Each live contact of a 500 V panel disconnector stands on an insulator above an earthed steel base. Datum: centre of the foot, x across the poles, y along them, z up.
- Base: two M5 screws at x ±25, with 12 mm washers. Before they are tight, the insulator must shift 1 mm any way to line up its contact.
- Contact: seated at z 47.5, held by two M5 x 25 screws at y ±8 with their heads below. Contact, terminal plate, washers and nut take 15.4 mm of each screw.
- Four pegs under the contact, 4 mm in diameter and 1.2 mm long, at x ±7.5, y ±9, stop it from turning.
- Clearance 8 mm and creepage 10 mm at least, live metal to base.
- A blade stuck in its contact lifts the insulator with up to 650 N.
- Hot copper above; dry indoor air.
- The next pole is 85 mm away.
- 27,000 a year.

Porcelain stands the heat of the contact and can be pressed to shape, glazed and fired. Pressing rules out undercuts and threads, so every screw passes through a plain hole, and the tower and pocket have at least 1° of draft.

The contact screws are live and their heads face the earthed base. I put them at the top of a pocket 39 mm deep, which leaves 33 mm between the heads and the foot. The roof is 8.5 mm thick; the screws have 25 - 15.4 = 9.6 mm to spare for it.

Round ends on the tower keep the wall near the foot at about 10 mm all round the long pocket, so that it dries and fires evenly. The tower is 35 mm wide, which clears the washers on the ears by 1.8 mm.

Ear holes of 7 mm give the M5 screws 1 mm of shift each way. The peg sockets are 5 mm wide and 2 mm deep, with room for the pegs after firing shrinkage.

The part in CadQuery (millimetres):

```python
"""Insulator."""

import cadquery as cq

EAR_W, EAR_L, EAR_H, EAR_R = 67, 39, 19.5, 3
EAR_SEAT, SEAT_W, EAR_PITCH, EAR_HOLE = 15.5, 15, 50, 7
TOWER_W, TOWER_R, TOWER_H, TOWER_TOP_R, TOWER_BEVEL = 35, 26, 47.5, 19, 12
POCKET_W, ROOF, ROOF_HOLE, FIX_PITCH = 15, 8.5, 6.5, 16
PEGS = (15, 18)
SOCKET_D = 5
SOCKET_H = 2

tower = (
    cq.Workplane("XZ")
    .polyline([(0, 0), (TOWER_R, 0), (TOWER_R - 1, TOWER_H - TOWER_BEVEL), (TOWER_TOP_R, TOWER_H), (0, TOWER_H)])
    .close()
    .revolve(360, (0, 0, 0), (0, 1, 0))
    .intersect(cq.Workplane("XY").rect(TOWER_W, 3 * TOWER_R).extrude(TOWER_H, taper=1))
)
core = (
    cq.Workplane("XY")
    .placeSketch(cq.Sketch().rect(TOWER_W, EAR_L).vertices().fillet(EAR_R))
    .extrude(TOWER_H, taper=1)
)

# sunk seats of the screws
seats = (
    cq.Workplane("XY", origin=(0, 0, EAR_SEAT))
    .box(2 * EAR_W, SEAT_W, EAR_H, centered=(True, True, False))
    .edges("|X")
    .fillet(1)
)
ears = (
    cq.Workplane("XY")
    .placeSketch(cq.Sketch().rect(EAR_W, EAR_L).vertices().fillet(EAR_R))
    .extrude(EAR_H, taper=1)
    .faces(">Z")
    .edges()
    .fillet(1.5)
    .cut(seats)
)

# keeps the live screw heads far from the base
pocket = (
    cq.Workplane("XY")
    .slot2D(FIX_PITCH + POCKET_W, POCKET_W, 90)
    .extrude(TOWER_H - ROOF, taper=1)
)

insulator = (
    tower.union(core)
    .union(ears)
    .cut(pocket)
    .copyWorkplane(cq.Workplane("XY", origin=(0, 0, TOWER_H)))
    .pushPoints([(0, -FIX_PITCH / 2), (0, FIX_PITCH / 2)])
    .hole(ROOF_HOLE)
    .pushPoints([(-EAR_PITCH / 2, 0), (EAR_PITCH / 2, 0)])
    .hole(EAR_HOLE)
    .rarray(*PEGS, 2, 2)
    .hole(SOCKET_D, SOCKET_H)
)

result = insulator
```
